Each oven has two of these pipes, so 800 a year. They join a hot vacuum chamber to hand valves outside the cabinet, one for vacuum and one for vent gas.

Take the chamber wall's inner face as zero and measure outwards. The wall is 3 mm thick with a 12.2 mm hole, and the joint must be vacuum tight. The cabinet's outer face is at 76.5 mm; the pipe's mouth must lie 3 mm inside it. Insulation with a 16 mm hole slides on over the pipe from outside.

The valve has a 1/8 NPT male thread that enters about 7 mm when wrenched tight; leave room for 3 mm more. Its own passage is 4 mm, and the valve alone should throttle the flow.

A knock of 100 N sideways on the valve's knob, at 137.5 mm, must do no harm. The chamber runs at about 200 °C, and the valve should stay cool enough to handle. Gas carries water vapour and solvent traces.

Heat and the knock pull in opposite directions: a thin pipe keeps the valve cool, a thick one resists bending. The compromise is a waist 12 mm in diameter with an 8 mm bore, 46.5 mm long. Its 63 mm² of metal conducts well under half of what a plain 16 mm pipe would with 151 mm².

The knock bends the waist most at its inner end, 7 mm out: 100 × 130.5 / 136 mm³ = 96 MPa, which hot 304 bears. The thin chamber wall around it is the weaker place and needs a test.

304 also welds to the chamber and resists the gas. The pipe is turned from bar and drilled from both ends. A 12 mm spigot fills the wall's hole, and a 16 mm collar stops it at depth and gives the weld an edge.

The outer end is 16 mm, the most the insulation passes. Its tapered thread is 12 mm long, with a relief behind, so the valve can be wrenched up fully. The core is 9 mm instead of 8.7 to ease threading; sealant fills the crests.

The model, in build123d:

```python
"""Port pipe."""

from build123d import *

NPT_8 = 10.3
NPT_TAPER = 1 / 16
NPT_8_CORE = 9
WIDTH = 458
HEIGHT = 504
FOOT_H = 20
SIDE, TOP = WIDTH / 2, FOOT_H + HEIGHT
AXIS = 300
HALF = 152.5
WALL = 3
PIPE_END = 3  # the pipe ends this far inside the cabinet's outer face; the valve can be wrenched as much further in


def turned(profile):
    """A solid round z, from (diameter, z) along its outside."""
    with BuildPart() as solid:
        with BuildSketch(Plane.XZ):
            Polygon((0, profile[0][1]), *[(d / 2, z) for d, z in profile], (0, profile[-1][1]), align=None)
        revolve(axis=Axis.Z)
    return solid.part


PIPE_BORE, PIPE_THREAD, PIPE_RELIEF = 8, 12, 3
COUPLING_D = 19
COUPLING_L = 17.5
PORT_PIPE, GAUGE_PIPE = (  # spigot, weld collar, a thin waist that keeps the heat from the valve, socket; GAUGE_PIPE is another pipe's profile, not used here
    [(11, 0), (12, 0.5), (12, WALL), (16, WALL), (16, WALL + 4), (12, WALL + 4), (12, length - 20), (d, length - 20), (d, length - coupling)]
    for d, length, coupling in ((16, SIDE - PIPE_END - HALF, 0), (COUPLING_D, TOP - PIPE_END - AXIS - HALF, COUPLING_L)))

mouth, small = PORT_PIPE[-1][1], NPT_8 - PIPE_THREAD * NPT_TAPER
end, floor = mouth - PIPE_THREAD, mouth - PIPE_THREAD - PIPE_RELIEF
socket = [(NPT_8_CORE, floor - 2), (NPT_8_CORE, floor), (NPT_8, floor), (NPT_8, end), (small, end), (NPT_8, mouth)]  # NPT taper, with a relief behind it
with BuildPart() as pipe:
    add(turned(PORT_PIPE))
    Hole(PIPE_BORE / 2)
    add(turned(socket), mode=Mode.SUBTRACT)

result = pipe.part
```
